- Round cap on each side of a toy robot's head. It also pins the solar panel's frame to the head shell.
- Datum: the cap's back plane and the axis across the head; inward is positive.
- The frame's skirt lies just inside the back plane, with an opening of 4.7 × 2.5 mm, long side fore and aft.
- The shell behind it has a 4.1 × 2.5 mm opening, whose far face is at 5.0 mm.
- The cap must cover the shell's round end, 16 mm in diameter.
- A 12 mm round sticker, 0.1 mm thick, goes on its outer face.
- A child clicks it in, and a firm pull frees it. Dry use.
- Two per toy: 400,000 a year.

The cap is both trim and fastener, so I mould it in ABS with its hooks in one piece.

Two hooks stand back to back, 1 mm apart at the catch. Draft narrows the slit to 0.84 mm at their roots. I accept steel that thin there, as it is only 2.4 mm wide and joins the core on both sides. They pass through skirt and shell, and catch behind the shell at 5.0 mm. That locks the panel frame without another pin.

The arms are 1.5 mm thick. They start deep in the hollow back, at the outer web, which makes them 7.6 mm long to the catch. Bending by 0.25 mm then strains them about 1%. The barbs' backs slope, so a firm pull releases them.

The mould reaches under the barbs through two windows in the web. The sticker hides these, in a recess 12.4 mm wide and 0.5 mm deep.

At 17.6 mm the cap laps 0.8 mm past the shell's end all round. It is 4.3 mm thick, with a 1 mm radius on the edge that fingers touch.

The model, in build123d:

```python
"""Ear. Its back plane lies on z = 0 and z points outward, against the brief's count, so the hooks run toward -z; y runs fore and aft."""

import math
from collections import namedtuple
from build123d import *

WALL = 1.2
DRAFT = 0.6
HOOK_T, HOOK_W, HOOK_BARB, HOOK_TIP, HOOK_BACK, WINDOW = 1.1, 2.4, 0.3, 1, 0.2, 1.2
BLADE = 1  # slit between the hooks at the catch; draft narrows it to 0.84 at their roots
SNUG = 0.1  # play of a snapped pin
SHELL_X = 21
EAR_D, EAR_T, EAR_X, EAR_RECESS, EAR_RECESS_H, EAR_PAD = 17.6, 4.3, 22.8, 12.4, 0.5, (2, 7)
EAR_WEB, EAR_HOOK_T = EAR_T - EAR_RECESS_H - WALL, 1.5
UP = (Align.CENTER, Align.CENTER, Align.MIN)
CUT = Mode.SUBTRACT
SLOPE = math.tan(math.radians(DRAFT))
Hooks = namedtuple("Hooks", "places grip base thick back", defaults=(HOOK_T, HOOK_BACK))


def hanging(at, z, reach, turn=0):
    """Places of two hooks that hang back to back from the height z, with their outer faces at reach."""
    return [Pos(*at, z) * Rot(0, 0, turn + more) * Rot(180, 0, 0) * Pos(reach, 0, 0) for more in (0, 180)]


EAR_HOOKS = Hooks(hanging((0, 0), EAR_WEB, BLADE / 2 + EAR_HOOK_T, 90), EAR_WEB + EAR_X - SHELL_X + WALL + EAR_PAD[0], WALL, EAR_HOOK_T)


def drafted(sketch, start, end, mode=Mode.ADD, angle=DRAFT):
    """Extrudes a sketch from the height start to the height end, narrowing by the draft."""
    way = math.copysign(1, end - start)
    for face in sketch.faces():
        prism = Solid.extrude(face.moved(Pos(0, 0, start)), (0, 0, end - start))
        walls = [wall for wall in prism.faces() if abs(wall.normal_at().Z) < 0.5]
        add(prism.draft(walls, Plane((0, 0, start), z_dir=(0, 0, way)), angle), mode=mode)


def post(places, d, start, end, mode=Mode.ADD, angle=DRAFT):
    """Round bosses, or pockets, with draft."""
    with Locations(*[Pos(x, y, start) * Rot(0 if end > start else 180, 0, 0) for x, y in places]):
        Cone(d / 2, d / 2 - abs(end - start) * math.tan(math.radians(angle)), abs(end - start), align=UP, mode=mode)


def bore(places, d, start, end, mode=CUT):
    with Locations(*[(x, y, min(start, end)) for x, y in places]):
        Cylinder(d / 2, abs(end - start), align=UP, mode=mode)


def barb(grip, back, tip):
    """The outline (out, along) of a barb that catches a mate's face at grip: its back, its crest and its lead-in."""
    start = grip + SNUG / 2
    return [(0, start), (HOOK_BARB, start + back), (HOOK_BARB, start + back + SNUG), (-SNUG, grip + tip)]


def hook_window(kind, end):
    """The room of the steel under a hook's barb, from the far side of its base to the height end."""
    half = HOOK_W / 2 + kind.base * SLOPE
    with BuildPart(mode=Mode.PRIVATE) as room:
        drafted(panel(-(kind.base + kind.grip + SNUG / 2) * SLOPE, WINDOW, -half, half), -kind.base, end)
    return room.part


def hooks(kind):
    """Springy arms with their windows; they lean outward by the draft."""
    tip, lean = HOOK_TIP + kind.back, (kind.grip + SNUG / 2) * SLOPE
    top = kind.grip + tip
    side = outline([(-lean - kind.thick, 0), (-lean, 0), *barb(kind.grip, kind.back, tip), (top * SLOPE - lean - kind.thick, top)])
    with BuildPart(mode=Mode.PRIVATE) as hook:
        extrude(side.moved(Plane.XZ.location), HOOK_W, both=True)
        drafted(panel(-HOOK_W, HOOK_W, -HOOK_W / 2, HOOK_W / 2), 0, top, Mode.INTERSECT)
    for place in kind.places:
        add(hook.part.moved(place))
        add(hook_window(kind, 0).moved(place), mode=CUT)


def rim_at(builder, z):
    """The outer edges of the flat faces at the height z."""
    return [e for f in builder.faces().filter_by(Plane.XY) if abs(f.center().Z - z) < 1e-4 for e in f.outer_wire().edges()]


def outline(points, corner=0):
    with BuildSketch(mode=Mode.PRIVATE) as shape:
        Polygon(*points, align=None)
        if corner:
            fillet(shape.vertices(), corner)
    return shape.sketch


def panel(x0, x1, y0, y1, corner=0):
    return outline([(x0, y0), (x1, y0), (x1, y1), (x0, y1)], corner)


with BuildPart() as ear:
    post([(0, 0)], EAR_D, 0, EAR_T)
    fillet(rim_at(ear, EAR_T), 1)
    bore([(0, 0)], EAR_RECESS, EAR_T, EAR_T - EAR_RECESS_H)
    # hollow back with two hooks, whose windows the sticker covers; they also pin the panel frame to the shell
    post([(0, 0)], EAR_D - 2 * WALL, 0, EAR_WEB, CUT)
    hooks(EAR_HOOKS)

result = ear.part
```
